Please design the turntable that carries the two lower dies of a badge press and swaps them under the ram by half a turn. Datum: its turning axis and underside. It lies on a flat base and turns on an 11 mm steel journal; a 13 mm shoulder sits 7.6 mm above the base. A second 11 mm journal, 103 mm away, must stop it at both ends of exactly 180°.

The die centres lie 57 mm either side of the axis. Each die has a fixed foot, 41.7 mm across, with a 20.25 mm recess 2.5 mm deep in its underside and a 3.4 mm slot on the side away from the axis, cut in to 19.35 mm radius. An M6 screw comes up through the centre; its head, 14.5 mm across and 4.6 high, must stay off the base. Four 7 mm springs stand round each die on a 27.5 mm radius, at 45° to the centreline. The crimp die lands 2.5 kN within that radius, on the fixed foot, on a sleeve round it and on eight feet that stand out from the sleeve, 25° to either side of each spring. 30,000 a year.

Round its axis the table must fit under a shoulder at 7.6 mm, so it is 7 mm thick and has 0.6 mm of lift. It is moulded in ABS with a 4 mm skin and ribs 3 mm deep underneath. Since it lies on the base, the load passes through in compression.

A 10 mm wide hook at each end reaches 105 mm out. Both hooks are on the same long side, with their stop edge 5.5 mm off the centreline. That is the journal's radius, so after half a turn the other hook meets the journal from its other side.

Each die foot sits 1.5 mm deep round a 20 mm boss that centres it, with a 3.3 mm key against turning. The springs have seats of the same depth, and the outline bulges round the outer ones to close their walls. Wells 5 mm deep hide the screw heads. The pivot bore is 11.25 mm at the top and widens downward with the draft.

The model, in FreeCAD:

```python
"""Table."""

from math import cos, radians, sin, tan
import FreeCAD as App
import Part
from FreeCAD import Vector

DRAFT = 0.6
THIN_WALL = 2.5
RIB = 2.2
LOAD_RIB = 3.4
RIM_R = 1
M6_CLEAR = 6.6
SCREW_WELL_D, SCREW_WELL = 15, 5
SNUG_FIT, RUN_FIT, SLIP_FIT = 0.1, 0.25, 0.45  # play on the diameter
DIE_X = 57
JOURNAL_D = 11
TABLE_T, TABLE_SKIN, TABLE_W = 7, 4, 76
TABLE_CORNER, HOOK_TIP, HOOK_W, HOOK_Y = 61, 105, 10, -JOURNAL_D / 2
TABLE_END = [(TABLE_CORNER, -TABLE_W / 2, 6), (HOOK_TIP, HOOK_Y - HOOK_W, 1.5), (HOOK_TIP, HOOK_Y, 1.5),  # corners: x, y, radius
             (88, HOOK_Y, 12), (81, 27, 10), (TABLE_CORNER, TABLE_W / 2, 6)]  # the corner behind the die encloses a spring's seat
TABLE_BOSS, DIE_FLOOR = 20, 3  # the boss centres a pedestal
SEAT_DEPTH = 1.5  # seats of pedestals and springs
STEM_D = 42
KEY_W, KEY_H, KEY_PLAY = 3, 1.2, 0.4
BOSS_TOP = SCREW_WELL + DIE_FLOOR - TABLE_T
CRIMP_SHOULDER = 16
DIE_SPRING_D, SPRING_CIRCLE, SPRING_ANGLES = 7, 27.5, (45, 135, 225, 315)
RIB_SPREAD = 25
FOOT_ANGLES = [seat + side * RIB_SPREAD for seat in SPRING_ANGLES for side in (1, -1)]


def lean(height):
    return height * tan(radians(DRAFT))


def polar(r, angle):
    return r * cos(radians(angle)), r * sin(radians(angle))


def stud(d, z0, z1, at=((0, 0),)):
    """A drafted round boss or hole, d across at z0 and narrowing toward z1."""
    height = abs(z1 - z0)
    return Part.makeCompound(
        [Part.makeCone(d / 2, d / 2 - lean(height), height, Vector(x, y, z0), Vector(0, 0, z1 - z0)) for x, y in at]
    )


def rib(t, z0, z1, start, end):
    """A drafted rib along x from start to end, t thick at z0 and narrowing toward z1."""
    tip = t / 2 - lean(abs(z1 - z0))
    profile = [(-t / 2, z0), (t / 2, z0), (tip, z1), (-tip, z1), (-t / 2, z0)]
    wire = Part.makePolygon([Vector(start, y, z) for y, z in profile])
    return Part.Face(wire).extrude(Vector(end - start, 0, 0))


def outline(corners, inset, z):
    """The rounded outline through the corners, moved inward by inset, at height z."""
    points = [Vector(x, y, z) for x, y, _ in corners]
    rounds = []
    for i, (_, _, radius) in enumerate(corners):
        back = (points[i - 1] - points[i]).normalize()
        ahead = (points[(i + 1) % len(points)] - points[i]).normalize()
        bisector = (back + ahead).normalize()
        half = back.getAngle(ahead) / 2
        side = 1 if ahead.cross(back).z > 0 else -1  # -1 at a hollow corner
        radius = max(radius - side * inset, 0)
        corner = points[i] + bisector * (side * inset / sin(half))
        reach = radius / tan(half)
        middle = corner + bisector * (radius / sin(half) - radius)
        rounds.append((radius, corner + back * reach, middle, corner + ahead * reach))
    edges = []
    for i, (radius, start, middle, end) in enumerate(rounds):
        edges.append(Part.LineSegment(rounds[i - 1][3], start).toShape())
        if radius > 0:
            edges.append(Part.Arc(start, middle, end).toShape())
    return Part.Wire(edges)


def plate(corners, inset, height):
    """A drafted plate on the outline, narrowing upward."""
    return Part.makeLoft([outline(corners, inset, 0), outline(corners, inset + lean(height), height)], True, True)


SPRING_SEATS = [polar(SPRING_CIRCLE, a) for a in SPRING_ANGLES]

dies = [(DIE_X, 0), (-DIE_X, 0)]
corners = TABLE_END + [(-x, y, r) for x, y, r in TABLE_END[::-1]]

# ribs underneath
depth = TABLE_T - TABLE_SKIN
flare = 2 * lean(depth)  # ribs and bosses thicken toward the skin


def web(t, length, angle=0, x=0):
    """A rib between pockets, centred on x and t thick at its free edge."""
    bar = rib(t + flare, depth, 0, -length / 2, length / 2)
    return bar.rotated(Vector(0, 0, 0), Vector(0, 0, 1), angle).translated(Vector(x, 0, 0))


load_ribs = [
    web(LOAD_RIB, 2 * DIE_X / cos(radians(a)), a, x)
    for a in (min(FOOT_ANGLES), max(FOOT_ANGLES))  # under the feet that bring the crimp's load down nearest the journals
    for x, _ in dies
]
pockets = plate(corners, THIN_WALL, depth).cut([stud(STEM_D + 2 * THIN_WALL + flare, depth, 0, dies)] + load_ribs)
pockets = pockets.fuse(stud(STEM_D - 2 * THIN_WALL, 0, depth, dies))
pockets = pockets.cut(
    [web(RIB, 2 * TABLE_W, a, x) for a in (45, 135) for x, _ in dies]
    + [
        web(RIB, 2 * DIE_X),
        stud(TABLE_BOSS + flare, depth, 0, [(0, 0), *dies]),
        web(RIB, TABLE_W, 90),
    ]
)

table = plate(corners, 0, TABLE_T)
table = table.makeFillet(RIM_R, [e for e in table.Edges if e.BoundBox.ZMin > TABLE_T - 0.01])
table = table.cut(pockets)
table = table.cut(stud(JOURNAL_D + RUN_FIT + 2 * lean(TABLE_T), 0, TABLE_T))
seat = TABLE_T - SEAT_DEPTH
for x, _ in dies:  # seats of the dies
    way = x / DIE_X
    table = table.cut(stud(STEM_D - 2 * lean(CRIMP_SHOULDER) + SLIP_FIT, TABLE_T, seat, [(x, 0)]))
    table = table.cut(stud(DIE_SPRING_D + SLIP_FIT, TABLE_T, seat, [(x + u, v) for u, v in SPRING_SEATS]))
    table = table.fuse(
        rib(KEY_W + KEY_PLAY - SNUG_FIT, seat, TABLE_T, x + way * (STEM_D / 2 - KEY_H), x + way * (STEM_D / 2 + 1))
    )
table = table.fuse(stud(TABLE_BOSS, seat, TABLE_T + BOSS_TOP, dies))
table = table.cut(stud(SCREW_WELL_D, 0, SCREW_WELL, dies))
table = table.cut(stud(M6_CLEAR, SCREW_WELL, TABLE_T + BOSS_TOP, dies))

result = table.removeSplitter()
Part.show(result)
```
